We sell a robot arm with a small air gripper, and this piece joins the two. Datum: the robot's tool flange face, z outward, x toward its pin hole. The flange has a Ø40 h8 spigot that stands 7 mm proud of the shoulder behind it, four M5 threads 6.8 mm deep on Ø31.5 at 45°, and a 5 H7 pin hole at x 15.75. A 5 × 10 mm h8 pin sets the angle and should stay with this piece when it is taken off.

The gripper's flat back is 50 mm wide along x and 100 mm along y. Two M5 screws come through it at x ±18 and reach 8 mm beyond its back. Gripper and part weigh 2 kg; with acceleration allow 60 N, 60 mm beyond the gripper's back. Coolant spray. 3,000 a year.

Apart from its holes the piece is round, so I turn it from 6061-T6 bar and leave it bare. The load is small: 60 N × 60 mm is 3.6 N m, or about 100 N at each gripper screw across their 36 mm spacing.

A socket of 40.09 mm, 2 mm deep, centres the piece on the spigot. The pin is pressed into a 4.96 mm hole here and slides in the flange, so it comes off with the adapter.

The flange screws must disappear below the gripper. Their heads sit in 10 mm counterbores, 14.5 mm above the flange, so an M5 × 20 reaches 5.5 mm into the 6.8 mm threads. The gripper's face lies at z 29. The body is 62 mm across at the flange and steps down to 46 mm under the gripper, which still leaves 2.25 mm outside the counterbores. The gripper's threads are 10 mm deep, and a 16 mm bore runs through the middle.

CAD program (CadQuery, mm):

```python
"""Gripper adapter. Here z counts from 80 mm behind the flange's face, so that the flange is at z 80 and the gripper's face at z 109."""

import cadquery as cq

FLANGE_REACH = 80
LEAD = 0.5
SLIP = 0.03  # clearance off a pilot
PITCH = {3: 0.5, 4: 0.7, 5: 0.8, 6: 1, 8: 1.25, 10: 1.5}
CLEAR = {3: 3.4, 4: 4.5, 5: 5.5, 6: 6.6}
FLANGE = 40
FLANGE_CIRCLE = 31.5
ADAPTER, ADAPTER_STEP, ADAPTER_NECK, ADAPTER_END = 62, 95, 46, 109

r, seat, rim = ADAPTER / 2, (FLANGE + 3 * SLIP) / 2, FLANGE_REACH - 2
outside = [(r - 2, rim), (r, rim + 2), (r, ADAPTER_STEP), (ADAPTER_NECK / 2, ADAPTER_STEP), (ADAPTER_NECK / 2, ADAPTER_END)]
inside = [(seat + LEAD, rim), (seat, rim + LEAD), (seat, FLANGE_REACH), (8, FLANGE_REACH), (8, ADAPTER_END)]

flange_face = cq.Workplane("XY", origin=(0, 0, FLANGE_REACH))
gripper_face = cq.Workplane("XY", origin=(0, 0, ADAPTER_END))

result = (
    cq.Workplane("XZ")
    .polyline(outside + inside[::-1])
    .close()
    .revolve(360, (0, 0), (0, 1))
    # Screw holes and their recesses
    .copyWorkplane(gripper_face)
    .polarArray(FLANGE_CIRCLE / 2, 45, 360, 4)
    .cboreHole(CLEAR[5], 10, ADAPTER_END - FLANGE_REACH - 14.5)
    # Gripper threads, with the tap drill's runout below
    .copyWorkplane(gripper_face)
    .pushPoints([(-18, 0), (18, 0)])
    .cboreHole(5 - PITCH[5], 5, 10, depth=10 + 2 * PITCH[5])
    # Pin hole in the flange side
    .copyWorkplane(flange_face)
    .moveTo(FLANGE_CIRCLE / 2, 0)
    .circle(4.96 / 2)
    .cutBlind(6)
)
```
